A 200 W servo motor has a stator core 50 mm long, built up from identical sheets; this is the sheet.

- Housing: aluminium, bore 52 JS6, fitted hot at 190 °C. The core must still be tight at 100 °C.
- Rotor: 29 mm over its wrap, eight poles of 0.32 mWb each, up to 3500 rpm.
- Winding: twelve coils, one to a tooth, each of ten turns of 0.94 mm wire over 0.2 mm insulation, seven turns in the first layer and three in the second. They are laid by a needle 1.8 mm wide, which works from the bore and needs 0.3 mm each side.
- Sheets must be stacked, wound and fitted at a known angle to phase U, whose first tooth is at 60°.
- Two million a year.

At 3500 rpm the eight poles reverse the field at 233 Hz, so I use 0.5 mm electrical steel, M400-50A, and stamp it in a progressive die.

The outside is 52.08 mm, -0.02/+0.06, so the core is 0.05 to 0.15 mm tight in its bore. Aluminium outgrows steel by about 0.046 mm at 100 °C, and the loosest pair is then only just tight. The wide upper limit leaves room for die wear.

A 30 mm bore gives an air gap of 0.5 mm. The teeth are 4 mm wide and parallel, so the coil lies straight. A tooth carries about 0.32 × 0.866 = 0.28 mWb, and over 4 x 50 mm that is 1.4 T, short of saturation. Behind the slots about 3 mm is left for the return path.

Slot openings are 2.4 mm: the needle plus its play. The tips are 0.9 mm thick at the opening and keep the wire in. A half-round notch, 2 mm wide, in the edge behind the 60° tooth clocks every sheet.

The part in FreeCAD (millimetres):

```python
"""Stator lamination. The notch behind the first tooth of phase U clocks the sheets as they are stacked, wound and shrunk in."""

import math
import FreeCAD as App
import Part
from FreeCAD import Vector

STATOR_SEAT = 52
SLOTS = 12
SHEET_T = 0.5
SHRINK_FIT = 0.08  # the housing goes on at 190 C, and is still tight at 100 C
STATOR_D, STATOR_BORE, STATOR_NOTCH_D = STATOR_SEAT + SHRINK_FIT, 30, 2
TOOTH_W, SLOT_TOP, SLOT_BOTTOM, SLOT_R = 4, 15.9, 23, 0.4
NEEDLE_W, NEEDLE_PLAY = 1.8, 0.3  # the winder's needle passes the opening, and the lane between two finished coils
SLOT_OPENING = NEEDLE_W + 2 * NEEDLE_PLAY
HALF_SLOT = 180 / SLOTS
PHASE_ANGLES = {"U": 60, "V": 90, "W": 120}
Z_AXIS = Vector(0, 0, 1)


def polar(r, angle):
    return Vector(r * math.cos(math.radians(angle)), r * math.sin(math.radians(angle)), 0)


def rounded_polygon(corners):
    """corners: (x, y, radius)"""
    points = [Vector(x, y, 0) for x, y, _ in corners]
    bends = []
    for i, (x, y, radius) in enumerate(corners):
        corner = points[i]
        if not radius:
            bends.append((corner, None, corner))
            continue
        back = (points[i - 1] - corner).normalize()
        ahead = (points[(i + 1) % len(points)] - corner).normalize()
        half_angle = back.getAngle(ahead) / 2
        inward = (back + ahead).normalize()
        setback = radius / math.tan(half_angle)
        middle = corner + inward * (radius / math.sin(half_angle) - radius)
        bends.append((corner + back * setback, middle, corner + ahead * setback))
    edges = []
    for i, (start, middle, end) in enumerate(bends):
        edges.append(Part.LineSegment(bends[i - 1][2], start).toShape())
        if middle is not None:
            edges.append(Part.Arc(start, middle, end).toShape())
    return Part.Face(Part.Wire(edges))


def slot_half_width(s):
    """Half a slot's width between two parallel-sided teeth, s from the axis."""
    return s * math.tan(math.radians(HALF_SLOT)) - TOOTH_W / 2 / math.cos(math.radians(HALF_SLOT))


def slot_corners():
    """One slot, lying along x, from inside the bore: (x, y, corner radius)."""
    half = [(STATOR_BORE / 2 - 1, SLOT_OPENING / 2, 0), (SLOT_TOP, SLOT_OPENING / 2, 0.25),
            (SLOT_TOP, slot_half_width(SLOT_TOP), SLOT_R), (SLOT_BOTTOM, slot_half_width(SLOT_BOTTOM), SLOT_R)]
    return [(x, -y, r) for x, y, r in half] + half[::-1]


def slotted_ring(outside, bore):
    slot = rounded_polygon(slot_corners()).extrude(Vector(0, 0, SHEET_T))
    slots = [slot.rotated(Vector(), Z_AXIS, HALF_SLOT + i * 360 / SLOTS) for i in range(SLOTS)]
    # the bore's seam lies in a slot opening, so no tooth tip is split
    hole = Part.makeCylinder(bore / 2, SHEET_T).rotated(Vector(), Z_AXIS, HALF_SLOT)
    return Part.makeCylinder(outside / 2, SHEET_T).cut(hole).cut(slots)


STATOR_NOTCH = polar(STATOR_D / 2, PHASE_ANGLES["U"])

# turned by whole slots, to bring the rim's seam into the notch
sheet = slotted_ring(STATOR_D, STATOR_BORE).rotated(Vector(), Z_AXIS, PHASE_ANGLES["U"])
sheet = sheet.cut(Part.makeCylinder(STATOR_NOTCH_D / 2, SHEET_T, STATOR_NOTCH))

result = sheet.removeSplitter()
Part.show(result)
```
